Four long edges of a carrying case need a member that joins two panels at a right angle and protects the edge from knocks.

Datum: the line where the two outer frame faces would meet.

- Each panel is 3.2 mm thick. Its outer surface lies 1 mm inside the frame face and its edge 28.4 mm from the datum line.
- The panels' raised pattern starts 33.5 mm from the datum line.
- Pressed caps with an inside radius of 28 mm cover both ends.
- The rail fits between end panels 301.6 mm apart.
- On the lower edges, two 8 mm rubber feet are stuck under each rail, centred 29 mm from the side face. Each bears up to 25 N.
- Panels are glued in and must go in by hand.
- Bright metal look, indoor use.
- 240,000 a year.

One constant section does the whole job, so the rail is extruded in aluminium 6063-T6, sawn to 301.6 mm and anodised. A single thickness of folded sheet could not branch off to form the two grooves.

The outside is a quarter round of 28 mm radius, which fills the caps. The wall is 1 mm throughout. At each end of the arc a groove takes a panel: 3.5 mm wide for 3.2 mm of panel, which leaves 0.3 mm for glue, and 5 mm deep. With its edge 0.4 mm off the root, the panel is held over 4.6 mm. The depth is under one and a half widths, which is easy on the extrusion die.

The outer lips end 33 mm from the datum line, just short of the panels' pattern. A foot centred at 29 mm sits close to the groove's root wall, between 27 and 28 mm, so its load is centred near that wall and not on the lip's free edge.

The part in OpenSCAD (millimetres):

```openscad
// Rail.

$fn = 192;

LENGTH = 310;
WALL = 1;  // throughout the section
RAIL = 33;
RAIL_R = 28;
FOIL = 0.4;
BOARD = 2.5;
LINING = 0.3;
PANEL = FOIL + BOARD + LINING;
GLUE_GAP = 0.3;
RIM_W = PANEL + GLUE_GAP + 2 * WALL;
RAIL_L = LENGTH - 2 * (WALL + PANEL);

// Points of an arc about the centre of the rounded corner
function corner_arc(r, start, end, steps = $fn / 4) = [
    for (i = [0 : steps])
        let (a = start + (end - start) * i / steps)
        [RAIL_R + r * cos(a), RAIL_R + r * sin(a)]
];

module round_corner() {
    polygon(concat(
        [[RAIL, 0]],
        corner_arc(RAIL_R, 270, 180),
        [[0, RAIL], [WALL, RAIL]],
        corner_arc(RAIL_R - WALL, 180, 270),
        [[RAIL, WALL]]
    ));
}

lip = [
    [RAIL_R - WALL, WALL / 2],
    [RAIL_R, WALL / 2],
    [RAIL_R, RIM_W - WALL],
    [RAIL, RIM_W - WALL],
    [RAIL, RIM_W],
    [RAIL_R - WALL, RIM_W]
];

module rail() {
    linear_extrude(height = RAIL_L, center = true)
        union() {
            round_corner();
            for (points = [lip, [for (p = lip) [p[1], p[0]]]])  // a groove for each panel
                polygon(points);
        }
}

rail();
```
